This is the front floor of a small quadcopter frame. It carries the four arm roots from below and reaches forward to the nose. Datum: middle of the motor pattern, x forward, y left, in mm.

- Arm roots lie on top. Each is held by two M3 screws from below, at (±10.4, ±7) and (±20.5, ±22.1), with washers 9.6 across.
- Four M3 standoffs stand at (29.6, ±12) and (69.7, ±12).
- Two upright camera plates, 2 thick, stand at y ±12. Each has a square-cornered tab 5.1 long, centred on x 61.8, that must locate here.
- At 15 N of motor thrust, each root presses down with 68 N at its inner screw.
- Propellers sweep 127 circles about (±66.5, ±90.8); keep 5 clear.
- Keep it light. It is used outdoors, and 5,000 are needed a year.

The plate is flat and everything mates through holes, so I rout it from 2.5 mm phenolic laminate: light, insulating and free of tooling for its shape.

An ear of 6.2 mm radius surrounds each outer arm screw. It covers the 9.6 mm washer with 1.4 mm to spare. From there the outline draws in to a body 31.6 mm wide, which leaves 2.2 mm of edge beside the nose standoffs' holes and keeps 11 mm clear of the propeller circles.

All screw holes are 3.2 mm. The camera tabs get slots 5.2 by 2.1 mm, 0.1 larger than the tab each way. A round cutter can't leave a square corner, so each slot has 1.6 mm reliefs at its corners and the tab seats fully.

Four windows between the fixing points and a notch between the rear roots take out weight where no screw needs support.

CAD program (build123d, mm):

```python
"""Lower main plate."""

import math
from collections import namedtuple
from build123d import *

Hub = namedtuple("Hub", "x y r")
LOWER_T = 2.5
PLATE_T = 2
M3_CLEAR = 3.2
ARM_ANGLE = 56.2
INNER_SCREW = (10.4, 7)
OUTER_SCREW_AT = 18.2
NOSE_POST = (69.7, 12)
BAY_POST = (29.6, 12)
CAMERA_Y = 12
CENTRE_NOTCH = 14.5  # the notch between the rear arms


def on_arm(along):
    """The point of the front left arm's centre line that lies so far from its inner screw."""
    return tuple(Vector(INNER_SCREW) + Vector(along, 0).rotate(Axis.Z, ARM_ANGLE))[:2]


OUTER_SCREW = on_arm(OUTER_SCREW_AT)
REAR_SCREW = (-OUTER_SCREW[0], OUTER_SCREW[1])
BODY_HALF_W, CLAMP_EAR_R = 15.8, 6.2
NOSE_EDGE = [(75.9, 0, 15), (73.3, BODY_HALF_W, 2.5)]
LOWER_EDGE = [
    *NOSE_EDGE, (37.8, BODY_HALF_W, 29), Hub(*OUTER_SCREW, CLAMP_EAR_R), (4.2, 15.7, 2.5),
    Hub(*REAR_SCREW, CLAMP_EAR_R), (-24.3, 12.4, 5), (-CENTRE_NOTCH, 0, 2.5),
]
LOWER_CENTRE_WINDOWS = [
    [(26, 1.6, 2), (20.2, 6, 1.3), (15.9, 0, 2.5)],
    [(67.2, 0, 2.5), (62.6, 6.7, 3.5), Hub(49.1, 0, 1.9)],
]
LOWER_SIDE_WINDOWS = [[Hub(47.8, 8.5, 1.1), (37.3, 9.6, 2), Hub(35, 5.2, 1.1), (41.7, 4.1, 3)]]
FRONT_TAB = (61.8, 5.1)
TAB_PLAY, RELIEF_D, RELIEF_PITCH = 0.1, 1.6, 1.7


def flipped(node):
    """A corner or hub on the other side of the x axis."""
    x, y, r = node
    return Hub(x, -y, r) if isinstance(node, Hub) else (x, -y, r)


def whole(half):
    """The closed, symmetric outline of a left half that runs from front to rear."""
    return half + [flipped(node) for node in reversed(half) if node[1]]


def pair(*points):
    return [(x, side * y) for x, y in points for side in (1, -1)]


def four(point):
    return pair(point, (-point[0], point[1]))


def outline(nodes):
    """The face inside counter-clockwise nodes: straight runs, tangent to each hub and rounded at each corner."""
    centres = [Vector(x, y) for x, y, _ in nodes]
    wraps = [node.r if isinstance(node, Hub) else 0 for node in nodes]
    ways = []
    for i in range(len(nodes)):
        span = centres[i] - centres[i - 1]
        ways.append(span.normalized().rotate(Axis.Z, -math.degrees(math.asin((wraps[i] - wraps[i - 1]) / span.length))))
    bends = []
    for node, centre, wrap, come, go in zip(nodes, centres, wraps, ways, ways[1:] + ways[:1]):
        if wrap:
            ends = [centre + Vector(way.Y, -way.X) * wrap for way in (come, go)]
        else:
            trim = node[2] * math.tan(math.radians(come.get_angle(go)) / 2)
            ends = [centre - come * trim, centre + go * trim]
        bends.append((*ends, come))
    edges = []
    for (_, last, _), (start, end, come) in zip(bends[-1:] + bends, bends):
        assert (start - last).dot(come) > 0, f"the radii near {start} overlap"
        edges.append(Edge.make_line(last, start))
        if (end - start).length > 1e-6:
            edges.append(Edge.make_tangent_arc(start, come, end))
    return Face(Wire(edges))


def windows(on_centre, at_sides):
    right = [[flipped(node) for node in reversed(nodes)] for nodes in at_sides]
    return [outline(nodes) for nodes in [*map(whole, on_centre), *at_sides, *right]]


def tab_slots(*tabs):
    """Slots for the camera plates' tabs, with a cutter relief at each corner."""
    with BuildSketch(mode=Mode.PRIVATE) as slots:
        for x, length in tabs:
            with Locations(*pair((x, CAMERA_Y))):
                Rectangle(length + TAB_PLAY, PLATE_T + TAB_PLAY)
                with GridLocations(length + 4 * TAB_PLAY - RELIEF_D, RELIEF_PITCH, 2, 2):
                    Circle(RELIEF_D / 2)
    return slots.sketch


with BuildPart() as plate:
    with BuildSketch():
        add(outline(whole(LOWER_EDGE)))
        add(windows(LOWER_CENTRE_WINDOWS, LOWER_SIDE_WINDOWS), mode=Mode.SUBTRACT)
        add(tab_slots(FRONT_TAB), mode=Mode.SUBTRACT)
    extrude(amount=LOWER_T)
    with Locations(*four(INNER_SCREW), *four(OUTER_SCREW), *pair(NOSE_POST, BAY_POST)):
        Hole(M3_CLEAR / 2)

result = plate.part
```
